This slider carries a tool column along a sealed ball screw axis at 400 mm/s. Heights count from the base's back, widths from the mid-plane, lengths from the slider's middle, in mm. Two carriages, centred at ±23, have tops at 20 and M3 threads on a 20 square. The screw's axis is at 29; its 10 mm screw passes through, and its nut has an M14 × 1 nose 7 long, at the end away from the motor. Side covers stand 15 to 17.5 out, up to 39.9. A seal strip 33 wide lies on them and must pass through the slider over a 2 mm pad, below the column's mounting face at 47. The column needs M4 threads at ±22 along, ±21.75 out. A jam adds 150 N square to that face, 193 out. A 4 × 2 magnet faces the motor end, 11.5 out and 23 high. A wiper closes each end above the covers and lays the strip back on them; it needs M3 threads at ±21.75 out, 43.75 high. Bumpers stand 594 apart, the nut's body adds 22, and travel must be at least 450. We build 120 a year.

The column bolts outside the covers while the carriages sit between them, so the slider is a T with the seal strip running through its head. It is milled from 6061-T6.

The body is 29 mm wide, 0.5 mm clear of each cover. At 92 mm long it spans both carriages and leaves 480 mm of travel. Wings 53 mm wide pass 0.6 mm above the covers.

The strip's channel, 34 mm wide, cuts the wings from the body except at a bridge 28 mm long and 3.4 mm thick. That is the weak section. A jam gives 150 N × 0.193 m = 29 N m, or 29 / 0.0435 + 75 = 740 N on one wing's screws; 7.25 mm from the body that bends the bridge to about 100 MPa, under half of the yield strength.

Carriage screws sit in deep counterbores, so they can be tightened from above after the screw is in its bearings.

CAD program (build123d, mm):

```python
"""Y slider."""

import math
from types import SimpleNamespace as Sizes
from build123d import *

PITCH = {3: 0.5, 4: 0.7, 5: 0.8, 6: 1}  # ISO coarse threads
CLEAR = {3: 3.4, 4: 4.5, 5: 5.5, 6: 6.6}  # ISO 273 clearance holes
SINK = {3: 6, 4: 7.5, 5: 9.5, 6: 11}  # counterbores for ISO 4762 heads
DOWEL_HOLE = 2.97
FINE = 1  # pitch of the fine threads from M8 up
STAND_H = 246
STAND_T = 6
NEMA23 = Sizes(side=56.4, length=51, holes=47.14, pilot=38.1, shaft=6.35, stub=21, tapped=False)
NEMA17 = Sizes(side=42.3, length=48, holes=31, pilot=22, shaft=5, stub=20, tapped=True)
MGW12H = Sizes(width=24, height=8.5, pitch=40, top=14, gap=3.4, block=(60.4, 40), holes=28, deep=3.6, screw=(4, 10), bores=(4.5, 8), tap=7.1)
MGN12H = Sizes(width=12, height=8, pitch=25, top=13, gap=3, block=(45.4, 27), holes=20, deep=3.5, screw=(3, 8), bores=(3.5, 6), tap=5.3)
X = Sizes(name="X", origin=(-418, 367, STAND_H + STAND_T), length=784, width=68, wall=24, shoulder=27, neck=45, height=47, housing=130,
          slider=120, wing=32, table=58, pose=218, cover_pitch=197,
          channel=42, seat=9, port=26.5, axis=34.5, screw=12, lead=16, nut=(22, 24), flats=19, nose=18, table_rows=(-50, 0, 50),
          mounts=(110, 320, 530, 740), dowels=(150, 700), rail=MGW12H, motor=NEMA23,
          bumper="Large bumper", bumper_d=22, sensor_aside=14.5)
Y = Sizes(name="Y", origin=(-228, 319, 353), length=604, width=58, wall=20, shoulder=22, neck=35, height=40, housing=118,
          slider=92, wing=26.5, table=47, pose=130, cover_pitch=180,
          channel=34, seat=7, port=21.5, axis=29, screw=10, lead=12, nut=(19, 22), flats=17, nose=14, table_rows=(-22, 22),
          mounts=(18, 100, 182), dowels=(32, 168), rail=MGN12H, motor=NEMA17,
          bumper="Bumper", bumper_d=18, sensor_aside=11.5)
COVER_T = 2.5
COVER_FIRST = 28
EDGE_IN = 5.5
STRIP_T = 0.1
STRIP_IN = 1
STRIP_SLOPE = 15
BRIDGE_L = 28
BRIDGE_R = 3.2
PAD = (6, 24, 2)
SLIT = 0.5
TABLE_IN, TABLE_DOWELS = 4.75, [(-22, -1), (40, 1)]  # screws from the wing's edge; the X slider's dowels along it, and their side
FLOOR_UNDER = 20.5
BELT_CENTRES = 59
BUMPER_L = 7
BUMPER_SUNK = 2
BUMPER_PRESS = 0.5
SENSOR_BELOW = 6
MAGNET = (4, 2)
NOSE_L = 7
CARRIAGE_SCREW = 16
BUMPER_OUT = BUMPER_L - BUMPER_SUNK
for a in (X, Y):
    a.top = a.height - STRIP_T  # the strip lies on the covers, the motor block and the end cap
    a.strip, a.under = a.neck - 2 * STRIP_IN, a.height + SLIT
    a.strip_r = a.slider / 4 / math.sin(math.radians(STRIP_SLOPE))
    a.lift = a.slider / 2 * math.tan(math.radians(STRIP_SLOPE / 2))
    a.bridge = math.floor(10 * (a.top + a.lift - PAD[2])) / 10
    a.table_holes = [(u, side * (a.wing - TABLE_IN)) for u in a.table_rows for side in (-1, 1)]
    a.table_dowels = [(u, side * (a.wing - TABLE_IN)) for u, side in TABLE_DOWELS if a is X]
    a.block_dowels = [(side * (a.channel / 2 - 2), 4) for side in (-1, 1)]
    a.floor = a.axis - FLOOR_UNDER
    a.edge = a.width / 2 - EDGE_IN
    a.carriage_top, a.carriage_at = a.seat + a.rail.top, a.rail.block[0] / 2 + 0.3
    a.sensor, a.bumper_seat = (a.sensor_aside, a.axis - SENSOR_BELOW), a.bumper_d - BUMPER_PRESS
    a.motor_axis = a.axis + BELT_CENTRES
    a.rail_length = a.length - 4
    a.rail_holes = [a.length / 2 + (k - n / 2) * a.rail.pitch for n in [(a.rail_length - 12) // a.rail.pitch] for k in range(n + 1)]
    a.cover_holes = [COVER_FIRST + k * a.cover_pitch for k in range(4)]
    a.strip_holes = a.neck / 2 - 4.5
    a.cap_screws, a.cap_dowels = [(-a.edge, a.wall - 4.5), (a.edge, 6)], [(-a.edge, 6), (a.edge, a.wall - 4.5)]
    a.wiper_holes = [(side * (a.wing - TABLE_IN), (a.under + a.table) / 2) for side in (-1, 1)]
    a.hood_screws = [(side * 12, 4.2) for side in (-1, 1)]
    a.travel = (BUMPER_OUT + a.slider / 2 - a.pose, a.length - BUMPER_OUT - a.nut[1] - a.slider / 2 - a.pose)
HANG = (Align.CENTER, Align.CENTER, Align.MAX)
PX = (1, 0, 0)
MX = (-1, 0, 0)
PZ = (0, 0, 1)


def facing(point, way, across=None):
    """A place at the point, with its z along way and its x along across."""
    return Location(Plane(origin=point, z_dir=way, x_dir=across))


def grid(dx, dy, x=0, y=0):
    return [(x + i * dx / 2, y + j * dy / 2) for i in (-1, 1) for j in (-1, 1)]


def block(x0, x1, y0, y1, z0, z1, radius=0, mode=Mode.ADD):
    """A box between these faces; radius rounds its upright edges."""
    with BuildSketch(Plane.XY.offset(z0), mode=Mode.PRIVATE) as plan:
        with Locations(((x0 + x1) / 2, (y0 + y1) / 2)):
            RectangleRounded(abs(x1 - x0), abs(y1 - y0), radius) if radius else Rectangle(abs(x1 - x0), abs(y1 - y0))
    extrude(plan.sketch, amount=z1 - z0, mode=mode)


def drill(d, depth, way, points, lead=0):
    """Holes in the face that looks along way; lead is a chamfer at their mouths."""
    with Locations(*[facing(p, way) for p in points]):
        Cylinder(d / 2, depth, align=HANG, mode=Mode.SUBTRACT)
        if lead:
            Cone(d / 2, d / 2 + lead, lead, align=HANG, mode=Mode.SUBTRACT)


def tap(d, depth, way, points, pitch=0):
    """Blind threads: the core hole goes two pitches further."""
    pitch = pitch or PITCH[d]
    drill(d, depth, way, points)
    drill(d - pitch, depth + 2 * pitch, way, points)


def counterbore(size, sink, depth, way, points):
    drill(CLEAR[size], depth, way, points)
    drill(SINK[size], sink, way, points)


def carriage_holes(a):
    return [p for side in (-1, 1) for p in grid(a.rail.holes, a.rail.holes, side * a.carriage_at)]


def carriage_screw_seat(a):
    return a.carriage_top + CARRIAGE_SCREW - a.rail.deep + 0.5


a = Y

end, body, channel = a.slider / 2, a.neck / 2 - COVER_T - SLIT, a.strip / 2 + SLIT
with BuildPart() as slider:
    block(-end, end, -body, body, a.carriage_top, a.table)
    block(-end, end, -a.wing, a.wing, a.under, a.table)
    block(-end, end, -channel, channel, a.bridge, a.table, mode=Mode.SUBTRACT)  # the strip's channel
    for side in (-1, 1):
        block(side * BRIDGE_L / 2, side * a.slider, -channel, channel, a.top - SLIT, a.table, BRIDGE_R, Mode.SUBTRACT)  # its way up to the bridge
    drill(a.screw + 1.5, a.slider, PX, [(end, 0, a.axis)])
    tap(a.nose, NOSE_L + 2 * FINE, PX, [(end, 0, a.axis)], FINE)  # for the ball nut
    counterbore(3, a.table - carriage_screw_seat(a), a.table - a.carriage_top, PZ, [(u, v, a.table) for u, v in carriage_holes(a)])
    drill(4, a.table - a.under, PZ, [(u, v, a.table) for u, v in a.table_holes])  # tapped M4
    if a.table_dowels:
        drill(DOWEL_HOLE, a.table - a.under, PZ, [(u, v, a.table) for u, v in a.table_dowels])  # reamed
    for way in (PX, MX):
        tap(3, 6, way, [(way[0] * end, v, w) for v, w in a.wiper_holes])
    drill(MAGNET[0] + 0.1, MAGNET[1], MX, [(-end, *a.sensor)])

result = slider.part
```
